The robot's battery stands on edge, loose, in two channels, and the lid must keep it from rattling or rising. Staff lift the battery out by hand once the lid is off, so nothing may stick to it.

Datum: centre of the battery's top edge. That edge is 34 mm long, of which the last 3 mm at one end is the protection board, 1 mm lower. The other 31 mm is 10 mm thick, but its long corners are rounded at 2.5 mm, so only a 5 mm strip is flat. The lid's flat ceiling lies 1.4 mm above it. When a child leans on the lid, the ceiling may come down by about 0.7 mm, and it must not press hard on the battery. The battery weighs 19.4 g. We build 300 robots a year, for indoor use.

The gap changes when the lid bows, so the pad must be soft. Foam 2 mm thick is squeezed by 0.6 mm with the lid shut, which holds the battery down. If the lid bows 0.7 mm there is still 0.7 mm of foam between it and the cell.

The pad is 5 mm wide, the width of the flat strip, and 12 mm long. Turned upside down, the battery puts 0.19 N on 60 mm², so this short length is ample.

One face is self-adhesive and goes on the lid. The battery stays free and the pad cannot get lost. The corners are rounded at 1 mm. The shape is laser cut from sheet, with no tool to pay for.

The part in CadQuery (millimetres):

```python
"""Cell pad."""

import cadquery as cq

FOAM_R = 1
CELL_PAD_L = 12
CELL_PAD_W = 5
CELL_PAD_T = 2

result = (
    cq.Workplane("XY")
    .rect(CELL_PAD_L, CELL_PAD_W)
    .extrude(CELL_PAD_T)
    .edges("|Z")
    .fillet(FOAM_R)
)
```
